Each driven wheel of a 77 g cat toy turns on a short axle of its own. Distances run outward from the floor of the inner bearing.

- Inner bearing: acetal bore of 3.06 mm, from 0 to 2.4 mm.
- Output gear: 2.96 mm bore, pressed on, occupying 4.7 to 6.2 mm. It goes on from the inner end.
- Outer bearing: acetal bore of 3.06 mm, from 6.85 to 8.5 mm, with a recess of 4.7 mm across in front of it. The bore's inner mouth is chamfered to 3.41 mm across. It slides on over the outer end.
- Wheel hub: blind 2.66 mm bore, from 8.65 to 13.2 mm, pressed on last.
- The axle locates the gear and takes the end thrust in the outer bearing.
- Torque is 17 mN m at stall; pulling the wheel off takes 15 N. Speed 318 rpm.
- Damp paws and floors; drops from 0.8 m.
- 120,000 a year.

Damp floors and plastic bearings suggest a smooth stainless pin, and 120,000 a year suggest heading it from wire rather than turning it. The end is reduced, the collar upset, and the two press seats are knurled afterwards.

The axle is 3 mm thick and 12.9 mm long, with 0.06 mm of play in its bearings. A collar, 4.2 x 0.5 mm, stops the gear at 6.2 mm. It stands 0.15 mm from the outer bearing, as the hub does on the other side, so the end play is 0.3 mm in all. When the wheel is pulled off, the collar presses on about 4.7 mm² of the bearing's face: 15 / 4.7 = 3.2 MPa.

Beyond the outer bearing the axle steps down to 2.7 mm. The knurl for the hub therefore passes through the 3.06 mm bore without scoring it. Chamfered ends lead into bearing and hub. The drop is to be tested on the whole toy.

CAD program (CadQuery, mm):

```python
"""Stub axle. z runs outward from the toy's middle plane; the floor of the inner bearing is at z = 6.3."""

import cadquery as cq

STAGE_Z = ((7.3, 8.5), (9.1, 10.4), (11, 12.5))  # inner and outer faces of the drive's three large gears, which stay 0.3 apart when they float toward each other; the last is the output gear
LEAD_IN = 0.3
AXLE_BOSS_Z = 14.8
AXLE_D, AXLE_END_D, COLLAR_D, COLLAR_T = 3, 2.7, 4.2, 0.5  # in a fall the wheel's rim is meant to land on the toy's body before the axle yields, which the drop test has to show
AXLE_Z = (6.6, 19.5)


def turn(profile):
    """Revolves a (radius, z) outline about the z axis."""
    return cq.Workplane("XZ").polyline(profile).close().revolve(360, (0, 0), (0, 1))


def axle_profile():
    r, end, seat = AXLE_D / 2, AXLE_END_D / 2, STAGE_Z[2][1]
    return [(0, AXLE_Z[0]), (r - 0.2, AXLE_Z[0]), (r, AXLE_Z[0] + LEAD_IN), (r, seat), (COLLAR_D / 2, seat), (COLLAR_D / 2, seat + COLLAR_T), (r, seat + COLLAR_T),
            (r, AXLE_BOSS_Z), (end, AXLE_BOSS_Z + LEAD_IN), (end, AXLE_Z[1] - LEAD_IN), (end - 0.2, AXLE_Z[1]), (0, AXLE_Z[1])]


axle = turn(axle_profile())  # knurled under the output gear and under the hub

result = axle
```
